In an oil-immersed switch, two parallel copper blades, 16 mm wide and 4 thick, swing 56° in about 15 ms to leave a pair of fixed contacts 6 mm thick, whose inner ends are 49 mm from the rotor's axis. The part wanted sits between the blades, turns them with the rotor, and holds them apart when they are off the contacts; a spring presses the blades together with 110 N, all of which must reach the contacts when closed. The rotor offers an 18 mm square with corners turned to 23.8, the blades have 4.3 mm drive holes at 28 mm radius, and the torque is up to 10 N·m. We need 2,000 a year.

Thickness is what matters here. At 5.6 mm the carrier is 0.4 thinner than the contacts, so the closed blades rest on the contacts alone and get the whole 110 N. When open they close in by only 0.4 mm in all, little enough for ramps on their edges to ride up again.

Sheet of 6 mm stainless 304 is laser cut and then ground to 5.6, since rolled sheet alone isn't held that closely. The steel needs no plating and is not magnetic beside the blades' current.

The shape is a 72 × 16 bar with a 34 mm hub round the rotor's square, which has 0.2 of play. Two 4 mm pins press into holes at 28 mm radius; each takes 10,000/56 = 179 N. The bar's round ends are centred on these holes and leave 6 mm of metal about them. They stop 13 mm short of the fixed contacts.

The part in CadQuery (millimetres):

```python
"""Blade carrier. Keyed to the rotor, it drives the blades by two pins and keeps them apart when they are open"""

import cadquery as cq

ROTOR_D = 23.8
ROTOR_FLATS = 18
BLADE_W = 16
CONTACT_T = 6
CARRIER_L = 72
CARRIER_T = CONTACT_T - 0.4
CARRIER_HUB_D = 34
DRIVE_PIN_R = 28
DRIVE_PIN_D = 4


def rotor_square(play, thick):
    """The rotor's square with its turned corners, wider by the play; cut out of the carrier, it keys it to the rotor."""
    flats = cq.Workplane("XY").rect(ROTOR_FLATS + play, ROTOR_FLATS + play).extrude(thick)
    return cq.Workplane("XY").circle((ROTOR_D + play) / 2).extrude(thick).intersect(flats)


def blade_carrier_blank(thick):
    key = rotor_square(0.2, thick)
    hub = cq.Workplane("XY").circle(CARRIER_HUB_D / 2).extrude(thick)
    return (
        cq.Workplane("XY")
        .slot2D(CARRIER_L, BLADE_W)
        .extrude(thick)
        .union(hub)
        .cut(key)
    )


blank = blade_carrier_blank(CARRIER_T)
carrier = (
    blank.faces(">Z")
    .workplane(origin=(0, 0, CARRIER_T))
    .pushPoints([(-DRIVE_PIN_R, 0), (DRIVE_PIN_R, 0)])
    .hole(DRIVE_PIN_D)
)

result = carrier
```
